It takes the motor's speed down for the first time in a small servo, at up to 2,600 rpm. Heights are from its lower face, in mm.
- Runs on a fixed 1.4 steel pin, between a 3.0 thrust face at −0.05 and the next gear on that pin at 2.9. The deck around it is at −0.3.
- Meets the motor's brass pinion: 9 teeth, module 0.3, 20°, 8.4 centres, from −0.3 to 1.3. Ratio 47:9.
- Drives a wheel of glass-filled nylon: 49 teeth, module 0.3, 25°, 9.0 centres, from 1.3 to 2.5, which overlaps this gear in plan.
- Tooth forces at stall are 2.3 N from the motor and 9 N to the wheel.
- Greased once for life; 200,000 a year.

Speed matters more than strength here, so the gear is moulded in unfilled acetal, which slides well on steel, brass and filled nylon.

With only 2.3 N on it, the 47-tooth wheel can be 0.8 mm thick. That leaves 0.5 mm to the nylon wheel that passes over it. It is 14.5 mm over the tips.

The pinion follows from the 9.0 mm centres: 11 teeth, with its top at 2.85 mm, so there is 0.05 mm of float at each end. Its teeth are 1.8 modules thick, as 9 N bears on a small tooth. Between their roots and the 1.44 mm bore 0.63 mm remains, about one tooth's depth. The upper ends are chamfered, since the nylon wheel is dropped on from above.

Gate stubs could scrape on the deck only 0.3 mm below, so the three gates end in wells 0.25 mm deep, clear of the thrust face.

CAD program (FreeCAD, mm):

```python
"""First gear."""

import FreeCAD as App
import Part
from FreeCAD import Vector
from math import acos, cos, degrees, hypot, pi, radians, sin, sqrt, tan

small_lead_in = 0.15
stages = {
    1: dict(module=0.3, pinion=9, wheel=47, angle=20, tips=(1.4, 0.6), thick=1.8, z=22.5, face=0.8),
    2: dict(module=0.3, pinion=11, wheel=49, angle=25, tips=(1.2, 0.8), thick=1.8, z=23.8, face=1.2),
    3: dict(module=0.4, pinion=9, wheel=36, angle=25, tips=(1.25, 0.7), thick=1.85, z=30.8, face=3.1),
    4: dict(module=0.65, pinion=9, wheel=25, angle=25, tips=(1.15, 0.7), thick=1.7, z=24.6, face=5.8),
}
backlash, root_clearance = 0.06, 0.2  # in millimetres, and in modules
wheel_tops = {n: s["z"] + s["face"] for n, s in stages.items()}
centre_pin_d = 1.4
gear_play = 0.04
stack_float = 0.05
wheel_gap = 0.4
gate_well_d = 1.4
gate_well_depth = 0.25
first_gate_radius = 3.6
third_gear_z = wheel_tops[2] + wheel_gap
origin, upright = Vector(0, 0, 0), Vector(0, 0, 1)


def half_section(points):
    """A section of (diameter, height) points, to be revolved about the upright axis."""
    corners = [Vector(d / 2, 0, z) for d, z in points]
    return Part.Face(Part.makePolygon(corners + corners[:1]))


def blind_hole(d, mouth, bottom, chamfer_size=small_lead_in):
    """The half section of a blind hole with a lead-in at its mouth."""
    step = chamfer_size if bottom > mouth else -chamfer_size
    return half_section([(0, mouth), (d + 2 * chamfer_size, mouth), (d, mouth + step), (d, bottom), (0, bottom)])


def polar(radius, angle):
    return Vector(radius * cos(angle), radius * sin(angle), 0)


def spline(points):
    curve = Part.BSplineCurve()
    curve.interpolate(points)
    return curve


def tip_d(stage, member):
    s = stages[stage]
    return s["module"] * (s[member] + 2 * s["tips"][member == "wheel"])


def teeth(stage, member, z=0):
    """Involute outline of a stage's "pinion" (a tooth on +x) or "wheel" (a gap on +x), with rounded roots."""
    s, alpha, is_pinion = stages[stage], radians(stages[stage]["angle"]), member == "pinion"
    module, count = s["module"], s[member]
    thick = s["thick"] if is_pinion else pi - s["thick"] - backlash / module
    base, tip = module * count / 2 * cos(alpha), tip_d(stage, member) / 2
    form = tip - sum(s["tips"]) * module
    root = form - root_clearance * module
    at_base = thick / count + tan(alpha) - alpha
    first, last = (sqrt(max(r / base, 1) ** 2 - 1) for r in (form, tip))
    radii = [base * hypot(1, first + (last - first) * k / 4) for k in range(5)]
    flank = [(r, at_base - tan(acos(base / r)) + acos(base / r)) for r in radii]
    if form < base:
        flank[0] = (form, at_base)
    pitch, foot, land = 2 * pi / count, flank[0][1], flank[-1][1]
    tooth = [
        spline([polar(r, -half) for r, half in flank]).toShape(),
        Part.Arc(polar(tip, -land), polar(tip, 0), polar(tip, land)).toShape(),
        spline([polar(r, half) for r, half in reversed(flank)]).toShape(),
        Part.Arc(polar(form, foot), polar(root, pitch / 2), polar(form, pitch - foot)).toShape(),
    ]
    turns = [degrees(pitch) * (k + (0 if is_pinion else 0.5)) for k in range(count)]
    outline = Part.Wire([edge.rotated(origin, upright, turn) for turn in turns for edge in tooth])
    return Part.Face(outline).translated(Vector(0, 0, z))


def tooth_entry(stage, member, z, inward):
    """The half section of the chamfer on the teeth's ends at height z, by which they slide into mesh; the teeth lie above (1) or below (-1)."""
    d, c = tip_d(stage, member), small_lead_in
    return half_section([(d - 2 * c, z), (d + 2 * c, z), (d + 2 * c, z + 2 * c * inward)])


def pin_bore(pin_d, bottom, top):
    """The half section of a gear's greased running bore, with a lead-in below."""
    return blind_hole(pin_d + gear_play, bottom, top)


face, height = stages[1]["face"], third_gear_z - stack_float - stages[1]["z"]
gear = teeth(1, "wheel").extrude(Vector(0, 0, face))
gear = gear.fuse(teeth(2, "pinion", face).extrude(Vector(0, 0, height - face))).removeSplitter()
gear = gear.cut(tooth_entry(2, "pinion", height, -1).revolve(origin, upright, 360))
gear = gear.cut(pin_bore(centre_pin_d, 0, height).revolve(origin, upright, 360))
for k in range(3):
    gear = gear.cut(Part.makeCylinder(gate_well_d / 2, gate_well_depth, polar(first_gate_radius, 2 * pi * k / 3)))

result = gear
Part.show(result)
```
